This shaft brings the drive of a robot's tool axis forward through the forearm, from a motor behind the elbow to a splined stub in the wrist. The stub's end lies 713 mm ahead of the motor shaft's end. At the motor, a clamp coupling bored 15 mm grips the shaft over about 17 mm. The stub has an external spline of module 0.5, 21 teeth and 25° flanks, 16 mm long and 11.5 mm over the tips; it must plug in blind when the wrist is fitted, and slide as the arm warms.

The shaft runs inside a tube of 17 mm bore that turns at another speed, with no room for a bearing between. Peak torque is 7.7 N m, speed 3,059 rpm, and 1,200 are needed a year.

Whirling decides this part, not strength. A plain 15 mm bar, clamped at one end and held by the stub 694 mm on, has its first critical speed at 15.4 × 3.75 mm × 5,120 m/s / (0.694 m)², or about 5,900 rpm with ideal ends. Real ends give less, but 3,059 rpm leaves room. The bar also clears the tube by 1 mm all round.

I use tempered 42CrMo4 bright bar, so the outside stays as delivered and only the ends are worked. The rod is 726 mm long, with 1.5 mm of float at either end. The front is drilled and broached to a 16 mm deep internal spline, with 4 mm behind it for chips and a 45° mouth that finds the stub. Behind the mouth, the wall over the tooth roots is about 1.7 mm, where 7.7 N m makes 18 MPa of shear.

The part in FreeCAD (millimetres):

```python
"""A6 drive rod. z = 0 is its motor end, 1.5 ahead of the motor shaft's end; z points to the wrist."""

import math
import FreeCAD as App
import Part
from FreeCAD import Vector

MODULE, TEETH, SPLINE_LONG = 0.5, 21, 16  # the wrist's plug, greased
SPLINE_ANGLE, SPLINE_PLAY = 25, 0.03  # the steepest hob, in place of the 30 degrees of DIN 5480
LEAD_IN = 0.5
END_FLOAT = 1.5  # where a shaft plunges in a coupling or socket
WRIST_MOTOR_STUB = 40
ARM_BACK = -230
BELT_CASE_DEEP = 100
WRIST_MOTOR_X = ARM_BACK - BELT_CASE_DEEP


def polar(r, angle):
    return Vector(r * math.cos(math.radians(angle)), r * math.sin(math.radians(angle)), 0)


def spline_flanks():
    """Three points on each involute flank, in turn round the socket."""
    angle, pitch = math.radians(SPLINE_ANGLE), MODULE * TEETH / 2

    def involute(a):
        return math.tan(a) - a

    def half(r):
        at_r = math.acos(min(pitch * math.cos(angle) / r, 1))
        return math.degrees((math.pi * MODULE / 2 + SPLINE_PLAY) / (2 * pitch) + involute(angle) - involute(at_r))

    radii = (pitch - MODULE, pitch, pitch + 1.1 * MODULE)
    return [[polar(r, 360 * k / TEETH - s * half(r)) for r in radii[::s]] for k in range(TEETH) for s in (1, -1)]


def spline_outline():
    flanks = spline_flanks()
    edges = []
    for a, b in zip(flanks, flanks[1:] + flanks[:1]):
        middle = (a[-1] + b[0]).normalize() * b[0].Length
        edges.append(Part.Arc(*a).toShape())
        edges.append(Part.Arc(a[-1], middle, b[0]).toShape())
    return Part.Face(Part.Wire(edges))


SHAFT_END_X = WRIST_MOTOR_X + WRIST_MOTOR_STUB + END_FLOAT
CHIP_ROOM = 4  # behind a broached socket
STUB_X = 423
ROD_D = 15
ROD_LONG = STUB_X + SPLINE_LONG - END_FLOAT - SHAFT_END_X

# The rod, with a lead-in at both ends
rod = Part.makeCylinder(ROD_D / 2, ROD_LONG)
rod = rod.makeChamfer(LEAD_IN, [e for e in rod.Edges if isinstance(e.Curve, Part.Circle)])

# The bore before it is broached, with a mouth that finds the plug
r = MODULE * (TEETH + 2) / 2 - 2 * MODULE
floor = ROD_LONG - SPLINE_LONG - CHIP_ROOM
point = r * math.tan(math.radians(20))
bore = Part.makeCylinder(r, ROD_LONG - floor, Vector(0, 0, floor))
drill_point = Part.makeCone(0, r, point, Vector(0, 0, floor - point))
mouth = Part.makeCone(r, r + 3 * MODULE, 3 * MODULE, Vector(0, 0, ROD_LONG - 3 * MODULE))
rod = rod.cut(bore.fuse([drill_point, mouth]).removeSplitter())

# The broached spline
socket = spline_outline().extrude(Vector(0, 0, SPLINE_LONG))
socket.translate(Vector(0, 0, ROD_LONG - SPLINE_LONG))

result = rod.cut(socket).removeSplitter()
Part.show(result)
```
